This is the middle body of a small gearmotor that drives one wheel of a teaching robot. x runs from the output axis along the body; heights run from the joint with the end cover.

- Outline shared with both covers: 40 × 20 mm, x = −10 to 30.
- The gear cover, with 1.3 mm walls, sits at height 20.2 and must be located sideways.
- Motor at x = 20.5: can 15.5 mm in diameter, 18.6 long, with flats 12 apart facing ±y. It enters from the end-cover side with its 6.9 mm pinion already fitted. Front face at 18.8; stall torque 3.4 mN m. Its position sets the gear mesh.
- Two 1.5 mm pins at x = 0 and 10.25, feet at 17.9, with knurled ends 1.72 mm across. Their lowest gears start at 23.0 and 20.5. The first pin carries 5 N sideways at height 29.5.
- Four 2.2 mm screws pass at x = −7.2 and 27.2, y = ±7.2.
- 20,000 a year.

The case has to place a motor and two pins accurately to each other, so I put all three seats on one deck in one ABS moulding. It parts at the open rim, with half a degree of draft on the 1.3 mm walls.

The pinion arrives on the motor, so the deck needs a 7.2 mm hole, and that is too wide to centre the motor by its nose. Two saddles, 3 mm deep, grip the round sides of the can instead, with 0.03 mm of play at the deck. Four ribs against the flats take the stall torque.

Each pin sits in a 1.52 mm blind bore that the knurl bites into. The bosses rise to 0.05 mm below their gears and serve as thrust collars. The one at x = 0 is therefore tall, and gives the side-loaded pin 5 mm of support. Low spigots on the deck enter the gear cover with 0.05 mm to spare.

The part in CadQuery (millimetres):

```python
"""Gear case. The middle of the case: it holds the motor, and its deck carries both gear pins."""

from math import radians, tan
import cadquery as cq

TAPPER_HOLE = 2.4
DRAFT = 1
FINE_DRAFT = 0.5
COVE = 0.3
SIDES = (1, -1)
CASE_L, CASE_W, CASE_R, CASE_WALL, CASE_MID = 40, 20, 1.5, 1.3, 10
CASE_X = 10
DECK_X = 30.2
DECK_T = 1.4
CASE_SCREW_AT = (17.2, 7.2)
SPIGOT_L, SPIGOT_T, SPIGOT_H, SPIGOT_PLAY = 5, 1, 1, 0.05
MODULE = 0.5
PINION_TEETH = 11
WHEEL_TEETH = 30
CENTRES = MODULE * (PINION_TEETH + WHEEL_TEETH) / 2
GEAR_X = 30.5
GEAR_STEP = 2.5
END_PLAY = 0.1
PIN_SEAT = 1.52
PIN_BOSS_D = 3.8
PIN_X = 27.9
MOTOR_D = 15.5
MOTOR_FLATS = 12
MOTOR_L = 18.6
MOTOR_X = DECK_X - DECK_T
PINION_PASS, SADDLE_W, SADDLE_H, SADDLE_PLAY = 7.2, 7, 3, 0.03  # the deck's hole passes the pinion, so two saddles centre the can


def edges_at(body, z):
    """The edges that lie flat at the height z."""
    return body.edges().filter(lambda e: abs(e.Center().z - z) < 0.01)


def lean(height, angle):
    """How far a drafted wall moves over its height."""
    return height * tan(radians(angle))


def rounded(length, width, radius):
    return cq.Sketch().rect(length, width).vertices().fillet(radius)


CASE_SCREWS = [(CASE_MID + a * CASE_SCREW_AT[0], b * CASE_SCREW_AT[1]) for a in SIDES for b in SIDES]
CASE_H = DECK_X - CASE_X
DECK_L, DECK_W = CASE_L - 2 * lean(CASE_H, FINE_DRAFT), CASE_W - 2 * lean(CASE_H, FINE_DRAFT)

under_deck = CASE_H - DECK_T
floor = cq.Workplane(origin=(CASE_MID, 0, 0))
case = floor.placeSketch(rounded(CASE_L, CASE_W, CASE_R)).extrude(CASE_H, taper=FINE_DRAFT)
case = case.cut(
    floor.placeSketch(rounded(CASE_L - 2 * CASE_WALL, CASE_W - 2 * CASE_WALL, CASE_R / 3))
    .extrude(under_deck, taper=FINE_DRAFT)
)
case = edges_at(case, under_deck).fillet(COVE)

# Two saddles on the can's round sides set the pinion's mesh
seat = MOTOR_D / 2 + SADDLE_PLAY
case = case.union(
    cq.Workplane(origin=(2 * CENTRES, 0, under_deck))
    .rect(MOTOR_D + 2 * SPIGOT_T, SADDLE_W)
    .extrude(-SADDLE_H, taper=DRAFT)
)
case = case.cut(
    cq.Solid.makeCone(
        seat + lean(SADDLE_H, DRAFT), seat, SADDLE_H, pnt=cq.Vector(2 * CENTRES, 0, under_deck - SADDLE_H)
    )
)

# Four ribs on the motor's flats keep it from turning
rib_reach = (CASE_W - MOTOR_FLATS) / 2 - CASE_WALL / 2
case = case.union(
    cq.Workplane(origin=(2 * CENTRES, 0, under_deck))
    .rarray(MOTOR_FLATS / 2, MOTOR_FLATS + rib_reach, 2, 2)
    .rect(CASE_WALL, rib_reach)
    .extrude(-MOTOR_L / 2, taper=FINE_DRAFT)
)

# Pin bosses, with a thrust collar under the first and the second gear
for x, gear_x in ((0, GEAR_X + GEAR_STEP), (CENTRES, GEAR_X)):
    top = gear_x - CASE_X - END_PLAY / 2
    boss = (
        cq.Workplane(origin=(x, 0, under_deck))
        .circle(PIN_BOSS_D / 2)
        .extrude(PIN_X - CASE_WALL - MOTOR_X, taper=DRAFT)
    )
    collar = cq.Workplane(origin=(x, 0, CASE_H)).circle(PIN_BOSS_D / 2).extrude(top - CASE_H)
    pin = cq.Workplane(origin=(x, 0, PIN_X - CASE_X)).circle(PIN_SEAT / 2).extrude(top - PIN_X + CASE_X)
    case = case.union(boss).union(collar).cut(pin)

# Spigots that locate the gear cover
inset = 2 * (CASE_WALL + SPIGOT_PLAY) + SPIGOT_T
deck = cq.Workplane(origin=(CASE_MID, 0, CASE_H))
case = case.union(deck.rarray(DECK_L - inset, 1, 2, 1).rect(SPIGOT_T, SPIGOT_L).extrude(SPIGOT_H))
case = case.union(deck.rarray(CASE_L / 2, DECK_W - inset, 2, 2).rect(SPIGOT_L, SPIGOT_T).extrude(SPIGOT_H))

case = case.cut(
    cq.Workplane(origin=(0, 0, under_deck))
    .pushPoints(CASE_SCREWS)
    .circle(TAPPER_HOLE / 2)
    .extrude(DECK_T)
)
case = case.cut(
    cq.Workplane(origin=(2 * CENTRES, 0, under_deck)).circle(PINION_PASS / 2).extrude(DECK_T)
)

result = case
```
